Two batteries stand end to end on a vehicle's floor. One of these parts at each end limits their sliding and anchors the clamp above them.

- Floor: 4 mm aluminium, sealed against water, with two 6.6 mm holes 84 mm apart across the vehicle for M6 x 16 screws from below, each with a bonded sealing washer, 1 mm thick, under its head.
- The battery-side face is 12.5 mm from the line of these holes, upright, and carries a 110 x 18 mm foam pad.
- Midway between the holes, an M8 clamp bolt comes down from above inside a tube, 16 mm outside and 10 mm inside. The tube stands on this part, 25 mm above the floor.
- Bolt tightened to 10 N m, about 6.3 kN; all but 500 N of this returns through the tube.
- Batteries: 21 kg together, 3 g bumps.
- Room: 137 mm between two floor ribs.
- 40 a year.

A square bar fits almost as it comes: the tube's seat is 25 mm up, and the battery face lies 12.5 mm from the screw line, half of 25. So I saw 130 mm from 25 mm square 6061 bar, which leaves 3.5 mm to each rib, then drill, tap and tumble it.

The M8 thread runs right through the middle. The tube presses on π/4 x (16² − 10²) = 122 mm², so 6.3 kN gives about 51 MPa. Only 500 N reaches the floor, 250 N for each M6 screw.

The two M6 holes are tapped 14 mm deep from below and are blind, so no water comes up through the bar. They don't seal the floor: water that gets past a screw's head can still creep out between floor and bar. The bonded washers under the heads must keep it out. A 3 g bump of both batteries is about 620 N, small for two M6 screws.

CAD program (build123d, mm):

```python
"""Battery stop."""

import math
from build123d import *

def grid(xs, ys):
    return [(x, y) for y in ys for x in xs]


def both(size, middle=0):
    return (middle - size, middle + size)


def tan(angle):
    return math.tan(math.radians(angle))


PITCH = {2.5: 0.45, 3: 0.5, 4: 0.7, 5: 0.8, 6: 1, 8: 1.25, 10: 1.5, 12: 1.75, 16: 2}
TAP_DRILL = {2.5: 2.05, 3: 2.5, 4: 3.3, 5: 4.2, 6: 5, 8: 6.8, 10: 8.5}
STOP_BAR = (130, 25, 25)
STOP_SCREW_X = 42
STOP_THREAD = 14


def level(z):
    return Plane.XY.offset(z)


def under(z):
    """The plane of a face that looks down; x and y read as from above, with y turned round."""
    return Plane((0, 0, z), x_dir=(1, 0, 0), z_dir=(0, 0, -1))


def outline(points, plane=Plane.XZ):
    with BuildSketch(plane) as sketch:
        Polygon(*points, align=None)
    return sketch.sketch


def discs(plane, spots, d):
    with BuildSketch(plane) as sketch:
        with Locations(*spots):
            Circle(d / 2)
    return sketch.sketch


def panel(plane, w, h, r=0, spots=((0, 0),)):
    with BuildSketch(plane) as sketch:
        with Locations(*spots):
            RectangleRounded(w, h, r) if r else Rectangle(w, h)
    return sketch.sketch


def holes(plane, spots, d, depth):
    extrude(discs(plane, spots, d), -depth, dir=plane.z_dir, mode=Mode.SUBTRACT)


def drill_depth(size, thread):
    return thread + 3 * PITCH[size]


def tapped(plane, spots, size, thread):
    """Blind tapped holes: the thread, and under it the core hole with the drill's point."""
    core, deep = TAP_DRILL[size] / 2, drill_depth(size, thread)
    cut = Solid.revolve(outline([(0, 0), (size / 2, 0), (size / 2, -thread), (core, -thread), (core, -deep), (0, -deep - core * tan(31))]).face(), 360, Axis.Z)
    add([plane.location * Pos(*spot) * cut for spot in spots], mode=Mode.SUBTRACT)


CENTRE = [(0, 0)]

with BuildPart() as part:
    extrude(panel(Plane.XY, *STOP_BAR[:2]), STOP_BAR[2])
    holes(level(STOP_BAR[2]), CENTRE, 8, STOP_BAR[2])
    tapped(under(0), grid(both(STOP_SCREW_X), (0,)), 6, STOP_THREAD)

result = part.part
```
